- The removable deck over a model aeroplane's nose is held at its front by a single screw. This part receives that screw.
- Datum: the screw's axis on the centre line, at the deck's flat underside. The deck slopes down 10.3° toward the nose.
- The fuselage sides' inner faces are 60.0 mm apart at the screw and close in by 2.1° a side toward the nose. The part is fixed between them and touches the deck's underside.
- A bulkhead stands 6 mm ahead. The foreplane's top lies 12 mm below the deck's underside.
- The screw is a 2.2 x 22 mm tapping screw. Its head bears 16.5 mm above the deck's underside.
- Load: about 6 N of suction on the whole deck at 30 m/s. Engine vibration; the screw is undone for service.
- 50 a year.

The screw decides the thickness. From its seat 16.5 mm up, a 22 mm screw reaches 5.5 mm below the deck. The last 2 mm or so of that is its point, which leaves about 3.5 mm of full thread in the wood, ample for 6 N. A 6 mm rail takes it all and hides the tip, while nearly 6 mm of air remains over the foreplane.

It is plywood, because a screw that is often undone would soon split a narrow strip of solid wood. The rail is 11 mm wide, measured level, which leaves about 5 mm of wood on either side of the 1.6 mm pilot hole and clears the bulkhead by half a millimetre.

Its ends follow the taper of the sides with a 0.05 mm glue line, so it drops in from above and is glued there. The laser cuts outline and hole together.

The part in build123d (millimetres):

```python
"""Front deck rail.

It is drawn in the deck's slope, with y toward the nose and z up. The screw's axis stands at x = 0, y = 136.2, and the deck's underside lies at z = 3.
"""

import math
from functools import cache
from build123d import *

GLUE = 0.05  # glue line
TAIL_Y = -95
NOSE_Y = 843
PLAN, PLAN_RADII = ((38, TAIL_Y), (38, 31), (47.4, 410), (31.5, NOSE_Y)), (400, 2500)  # half width at y
SHOULDER = ((-7, 94), (328, 126), (700, 112), (NOSE_Y, 86))  # top of the sides, at each seam of the deck
DECK_SCREWS = ((724, (-28, 28), 5.5), (834, (0,), 16.5))
DECK_RAIL_W = 11
SIDE_T = 1
DOUBLER_T = 0.8
WALL = SIDE_T + GLUE + DOUBLER_T  # each side is laminated with plywood from end to end
RAIL_T = 6
PILOT = 1.6


def slope_frame(a, b):
    """The plane that rises from a to b, each (y, z), with its origin at a."""
    return Pos(0, *a) * Rot(math.degrees(math.atan2(b[1] - a[1], b[0] - a[0])), 0, 0)


def on_slope(frame, y):
    """How far along a sloping frame the station y lies."""
    return (y - frame.position.Y) / Plane(frame).y_dir.Y


def cut_of(solid, frame):
    """The section of a solid in a plane, laid flat."""
    plane = Plane(frame) if isinstance(frame, Location) else frame
    face = plane.to_local_coords((solid & Face.make_rect(4000, 4000, plane)).faces()[0])
    return face if face.normal_at().Z > 0 else -face


def patch(x0, y0, x1, y1, radius=0):
    """A rectangle from corner to corner."""
    with BuildSketch() as sketch:
        with Locations(((x0 + x1) / 2, (y0 + y1) / 2)):
            Rectangle(abs(x1 - x0), abs(y1 - y0))
        if radius:
            fillet(sketch.vertices(), radius)
    return sketch.sketch


def figure(*corners):
    """A polygon through corners (x, y) or (x, y, radius)."""
    area = sum(a[0] * b[1] - b[0] * a[1] for a, b in zip(corners, corners[1:] + corners[:1]))
    with BuildSketch() as sketch:
        Polygon(*[c[:2] for c in (corners if area > 0 else corners[::-1])], align=None)
        for x, y, *radius in corners:
            if radius:
                fillet(sketch.vertices().sort_by_distance((x, y, 0))[0], radius[0])
    return sketch.sketch


REAR_DECK, HATCH, FRONT_DECK = (slope_frame(a, b) for a, b in zip(SHOULDER, SHOULDER[1:]))


def side_radii(inset=0):
    """Of the side's two bends, the first hollow and the second round."""
    return [radius + turn * inset for radius, turn in zip(PLAN_RADII, (1, -1))]


@cache
def plan_prism(inset=0):
    """The fuselage in plan, inset from the outside, as a tall block."""
    right = [(PLAN[0][0] - inset, TAIL_Y), *((x - inset, y, radius) for (x, y), radius in zip(PLAN[1:3], side_radii(inset))), (PLAN[3][0] - inset, NOSE_Y)]
    with BuildPart() as part:
        extrude(figure(*right, *((-x, *rest) for x, *rest in right[::-1])), amount=200, both=True)
    return part.part


def plan_cut(frame, rear, front, inset=WALL + GLUE):
    """The fuselage's plan in a level or sloping frame, from station rear to station front."""
    with BuildSketch() as sketch:
        add(cut_of(plan_prism(inset), frame))
        add(patch(-60, on_slope(frame, rear), 60, on_slope(frame, front)), mode=Mode.INTERSECT)
    return sketch.sketch


def deck_screws(*rows):
    """Where the heads bear, in the front deck's frame."""
    return [(x, on_slope(FRONT_DECK, y), seat) for y, across, seat in rows for x in across]


row = DECK_SCREWS[1]

with BuildPart() as part:
    with BuildSketch():
        add(plan_cut(FRONT_DECK, row[0] - DECK_RAIL_W / 2, row[0] + DECK_RAIL_W / 2))
        with Locations(*[screw[:2] for screw in deck_screws(row)]):
            Circle(PILOT / 2, mode=Mode.SUBTRACT)
    extrude(amount=RAIL_T / 2, both=True)

result = part.part
```
